Please design the bar that ties a window stay's slider to its main arm. All positions are from the slider pivot, along the bar. It has three pivots in line, at 0, 122 and 251.5 mm. At each the bar turns on a nylon bush with a sleeve 6.35 mm in diameter and 2.4 mm long.

At the slider the bush's flange lies under the bar. At the other two it lies on top, 2.5 mm above the upper face of the first, with an 8 mm rivet head underneath. The bar swings flat over a rail 1.9 mm below it.

It pulls with 120 N when the window stands open. Design for 300 N either way, the largest lasting load at any pivot of the stay. It works in the rain, and 200,000 are needed a year.

With the flanges 2.5 mm apart and all pivots in line, a flat bar 2.5 mm thick does the job without a bend. I blank it from stainless 304 in a progressive die, then tumble and passivate it.

Push decides the section. At 15 x 2.5 mm the bar buckles at about 590 N over its 251.5 mm, nearly twice the load. At 2 mm thick that would fall to 300 N, with nothing in hand.

The three holes are 6.4 mm, 0.05 mm over the bushes. The ends reach 7.5 mm past the outer pivots and are rounded, which leaves 4.3 mm of steel round each hole.

The model, in FreeCAD:

```python
"""Brace. Along x from the slider pivot."""

import math

import FreeCAD as App
import Part
from FreeCAD import Vector

BRACE, BRACE_CROSS = 251.5, 122  # slider pivot to strut, and to cross link
ARM_W = 15
ARM_T = 2.5
EYE, END_R, CORNER_R = 7.5, 8.5, 1.5
BUSH_HOLE = 6.4


def bar(length):
    """An arm with its end pivots at x = 0 and x = length."""
    y = ARM_W / 2
    # x where the round end meets the straight sides
    x0 = END_R - EYE - math.sqrt(END_R**2 - y**2)
    x1 = length - x0
    outline = Part.Wire([
        Part.LineSegment(Vector(x0, -y, 0), Vector(x1, -y, 0)).toShape(),
        Part.Arc(Vector(x1, -y, 0), Vector(length + EYE, 0, 0), Vector(x1, y, 0)).toShape(),
        Part.LineSegment(Vector(x1, y, 0), Vector(x0, y, 0)).toShape(),
        Part.Arc(Vector(x0, y, 0), Vector(-EYE, 0, 0), Vector(x0, -y, 0)).toShape(),
    ])
    arm = Part.Face(outline).extrude(Vector(0, 0, ARM_T))
    corners = [e for e in arm.Edges if e.BoundBox.ZLength > ARM_T / 2]
    return arm.makeFillet(CORNER_R, corners)


brace = bar(BRACE)
for x in (0, BRACE_CROSS, BRACE):
    brace = brace.cut(Part.makeCylinder(BUSH_HOLE / 2, ARM_T, Vector(x, 0, 0)))

result = brace
Part.show(result)
```
